This part takes the door handle's quarter turn, clockwise to ON, into a fuse switch. In mm: x right, z up from its axis, y forward from the hood's face.

- Handle shaft: 6 mm square, from the front. The handle's key needs a slot 4.4 wide and 5 deep in the front end at y 20.5, below z -5.3. Spindle: 6 mm square, from behind, ending at y -1.7.
- Hood bore: 13.25, y -8.5 to 0. Cap: inner face y 7.2, then a bore of 13.4 narrowing to 13.3 at y 15.
- Lock slider's finger: left face x 2.5, lower corner z 6.5, y 0.2 to 6.8. Push it 4.5 right within 40° and hold it.
- ON stop: flat 6.4 from the axis, facing 40° above right, 4.5 to 10 out to lower right; y 0 to 7.2 with a 0.3 gap.
- With a cover open, a level shoulder at z -6, x 6.4 to 9.7, y 0.2 to 3.1, must stop the hub by 40°.

Stops take 10 N m. Swing radius 11.7 at most. V-0; 10,000 yearly.

Two square drives, a cam and a stop share one axis, so the hub is one moulding in glass-filled PA6 V0.

The sockets lie back to back with a 1.7 mm wall between them. The handle shaft can enter 20.3 mm. The spindle enters 14.1 mm, which is why the rear spigot is 16 mm long although its bearing is only 8.5.

The 6.8 mm long flange is trapped between hood and cap. Its lobe, 9.6 mm in radius, has moved the finger the full 4.5 mm after 39°. The arc behind the nose then holds it.

A lug of 11.3 mm radius has one flat flank for both stops. At ON, 10 N m / 6.9 mm = 1.45 kN presses on 6.5 × 4.8 = 31 mm², or 46 MPa. The slider's shoulder is too weak at the brief's 2.9 mm thickness: by 40° the lug covers only x 6.4 to 9.3 of it, so 10 N m / 7.9 mm = 1.27 kN presses on 8.4 mm², or 151 MPa, and moist PA6 with 30% glass bears about 110. A lug out to the full 11.7 mm would still leave 130 MPa. The slider's designer is therefore asked for 5 mm, y 0.2 to 5.2, from the shoulder down to the block in the hood that backs it, and the hood's designer for a block that reaches as far forward. In front of y 3.1 both must clear the cap's sloping side: the block ends at x 12, and the slider's right side leans in from x 9.3 to 8.5, measured with a cover open, because at ON it stands 3.8 mm further right. Then 10 N m / 7.8 mm = 1.28 kN presses on 13.7 mm², or 94 MPa, and it must still be tested. The lug is long enough for the thicker shoulder, and the hub needs that shoulder to meet this stop's 10 N m.

Slots from behind core out lobe and lug. The front end has a keyway and a pointer.

The part in FreeCAD (millimetres):

```python
"""Hub, drawn at OFF: x right, z up from its axis, y to the back, with the hood's face at y = -63."""

import FreeCAD as App
import Part
from FreeCAD import Vector
from math import cos, radians, sin, tan

DRAFT = 0.6
SQUARE = 6
SPINDLE = (-61.3, -9.5)
HUB_D = 13
HUB_FRONT = -83.5
SPIGOT_D = 13
SLIDER_Y = (-66.1, -63.2)
LOBE_Y = -70
LOBE_R, LOBE_NOSE, LOBE_ANGLE = 9.6, 1.4, 82
LUG_R, LUG_FLANK, LUG_TOP, BAULK = 11.3, 6.4, 4.5, 40  # its flank lies level once the hub has turned by BAULK


def polar(r, angle):
    return r * cos(radians(angle)), r * sin(radians(angle))


LOBE_AT = polar(LOBE_R - LOBE_NOSE, LOBE_ANGLE)
LOBE_L = SLIDER_Y[1] - LOBE_Y
AXIS = Vector(0, -1, 0)  # angles run from x to z


def disc(d, y, length):
    """A round boss from y along the y axis, its wall drawn in by the draft."""
    r = d / 2
    return Part.makeCone(r, r - abs(length) * tan(radians(DRAFT)), abs(length), Vector(0, y, 0), Vector(0, length, 0))


def sector(r, y, length, start, span, at=(0, 0), inner=0):
    """A sector of a disc or ring about a point in x and z, its round walls drawn in by the draft."""
    d = abs(length) * tan(radians(DRAFT))
    points = [
        Vector(inner, y, 0),
        Vector(r, y, 0),
        Vector(r - d, y + length, 0),
        Vector(inner + d if inner else 0, y + length, 0),
    ]
    body = Part.Face(Part.makePolygon(points + points[:1])).revolve(Vector(0, 0, 0), AXIS, span)
    body.rotate(Vector(0, 0, 0), AXIS, start)
    body.translate(Vector(at[0], 0, at[1]))
    return body


def slab(x0, x1, z0, z1, angle=0):
    """A block as long as the lobe, with draft on its x1 side only, turned about the hub's axis."""
    d = LOBE_L * tan(radians(DRAFT))
    body = Part.makeWedge(x0, LOBE_Y, z0, z0, x0, x1, SLIDER_Y[1], z1, z1, x1 - d)
    body.rotate(Vector(0, 0, 0), AXIS, angle)
    return body


def rect(x0, x1, z0, z1, y, length, draft=DRAFT):
    """A rectangular block from y, all its walls drawn in by the draft."""
    d = length * tan(radians(draft))
    return Part.makeWedge(x0, y, z0, z0 + d, x0 + d, x1, y + length, z1, z1 - d, x1 - d)


# the lobe throws the lock slider in the hub's first 39 degrees, and holds it there
lobe = sector(LOBE_R, LOBE_Y, LOBE_L, LOBE_ANGLE, 58 + 20)
lobe = lobe.common(slab(-20, 0, -20, 20, LOBE_ANGLE + 58 + 90))
nose = sector(LOBE_NOSE, LOBE_Y, LOBE_L, 0, LOBE_ANGLE, LOBE_AT)
nose_flank = slab(0, LOBE_AT[0] + LOBE_NOSE, 0, LOBE_AT[1])

# the lug meets the stops at ON, or the slider's shoulder if a cover is open
lug = sector(LUG_R, LOBE_Y, LOBE_L, BAULK - 90, 180 - BAULK)
lug = lug.common(slab(-20, LUG_TOP, -20, 20, 90))
lug = lug.common(slab(-20, LUG_FLANK, -20, 20, BAULK - 90))

back = disc(HUB_D + 0.2, LOBE_Y, LOBE_L)
front = disc(HUB_D + 0.2, LOBE_Y, HUB_FRONT - LOBE_Y)
front = front.makeFillet(0.5, [e for e in front.Edges if e.CenterOfMass.y < HUB_FRONT + 0.01])
spigot = disc(SPIGOT_D, SLIDER_Y[1], 16)
hub = back.multiFuse([lobe, nose, nose_flank, lug, front, spigot]).removeSplitter()

# lobe and lug are cored
core_r = SPIGOT_D / 2 + 0.85
for start, span in ((LOBE_ANGLE + 8, 30), (4, 9)):
    core = sector(core_r + 0.75, SLIDER_Y[1], -4.5, start, span, inner=core_r - 0.75)
    ends = [
        sector(0.75, SLIDER_Y[1], -4.5, start - 180, 180, polar(core_r, start)),
        sector(0.75, SLIDER_Y[1], -4.5, start + span, 180, polar(core_r, start + span)),
    ]
    hub = hub.cut(core.multiFuse(ends))

# socket for a 6 mm square handle shaft
s = (SQUARE + 0.5) / 2
hub = hub.cut(rect(-s, s, -s, s, HUB_FRONT, SLIDER_Y[1] - HUB_FRONT))
s = (SQUARE + 0.05) / 2
hub = hub.cut(rect(-s, s, -s, s, SPINDLE[0] - 0.2, 15, -DRAFT))

# keyway for the handle
hub = hub.cut(rect(-2.2, 2.2, -HUB_D, -5.3, HUB_FRONT, 5))

# pointer
points = [Vector(x, HUB_FRONT, z) for x, z in ((3.9, 0), (5.7, -1.3), (5.7, 1.3), (3.9, 0))]
hub = hub.cut(Part.Face(Part.makePolygon(points)).extrude(Vector(0, 0.6, 0)))

result = hub.removeSplitter()
Part.show(result)
```
